Design the insulator that holds a transformer's low-voltage stem clear of the steel cover on the oil side. A nut on the stem draws it up against the cover.

- Stem: 48 mm across, carrying 2887 A at 400 V.
- Cover: 10 mm thick, with a 90 mm hole. A second insulator comes 2 mm into the hole from above.
- A soft pad, 3 mm thick, lies between this part and the cover's underside.
- From below, a metal washer 80 mm across presses on it. Washer and nut leave 33 mm under the cover for pad and insulator together.
- The stem must stay at least 15 mm from the hole's edge, however the pieces settle.
- A 1000 N pull on the terminal tilts the stem with 326 N m.
- Oil at up to 100 °C.
- Fired pieces may stray 3% in size.
- 600 needed a year.

This piece is squeezed for life in hot oil and must insulate, which suits porcelain: it doesn't creep, and it is strong in compression. It is turned from a leather-hard blank, glazed and fired.

A spigot of 85 mm enters the cover's hole by 2 mm and keeps the ring from sliding. With 2.5 mm of play a side there and 2 mm round the stem, the stem stays 21 − 4.5 = 16.5 mm from the steel. The play also covers firing: a spigot 3% too large is 87.6 mm in a 90 mm hole, though the pad's 86 mm bore must then be trimmed, and a 52 mm bore 3% too small still passes the 48 mm stem.

The body is 130 mm across and 25 mm high. With the pad it puts 28 mm between live washer and cover. The lower edge is rounded by 10 mm.

If the washer's face took all 326 N m, its edge pressure would be 326,000 / 41,300 mm³ = 8 MPa, which is little for porcelain.

CAD program (build123d, mm):

```python
"""Phase inner ring."""

from types import SimpleNamespace as Sizes
from build123d import *

INNER_PAD_T, INNER_RING_H = 3, 25
SPIGOT_L, SPIGOT_PLAY, STEM_GAP = 2, 5, 2  # they leave room for porcelain that strays 3% in firing
PHASE = Sizes(stem=48, pitch=3, hole=90, skirt_d=152, neck_d=106, neck=55, shed_d=148, shed=68, body=88,
              cap_d=108, cap_h=39, cap_gasket=5, cord=8, washer_d=80, inner_d=130, tail=105, slot=35, palm_w=80, palm_z=1012, flex_r=24,
              clamp=162, barrel_d=68, barrel_h=90, ear_w=28, ear_out=65, bolt=12, bolt_out=46, bolt_pitch=44,
              flag_w=112, flag_h=118, flag_t=14, flag_up=95, holes=60)


def outline(corners, plane=Plane.XY):
    """A face through corners (u, v), or (u, v, radius) where one is rounded."""
    turn = sum(a[0] * b[1] - b[0] * a[1] for a, b in zip(corners, [*corners[1:], corners[0]]))
    with BuildSketch(plane) as sketch:
        Polygon(*[c[:2] for c in (corners if turn > 0 else corners[::-1])], align=None)
        for u, v, radius in (c for c in corners if len(c) == 3):
            fillet(sketch.vertices().sort_by_distance((u, v, 0))[0], radius)
    return sketch.sketch


def half_section(corners):
    """The section (radius, height) of a piece that is round about Z."""
    return outline(corners, Plane.XZ)


b = PHASE

bore, spigot, top = b.stem / 2 + STEM_GAP, (b.hole - SPIGOT_PLAY) / 2, INNER_RING_H + INNER_PAD_T + SPIGOT_L
with BuildPart() as porcelain:
    revolve(half_section([(bore, 0), (b.inner_d / 2, 0, 10), (b.inner_d / 2, INNER_RING_H, 2), (spigot, INNER_RING_H), (spigot, top), (bore, top)]), Axis.Z)

result = porcelain.part
```
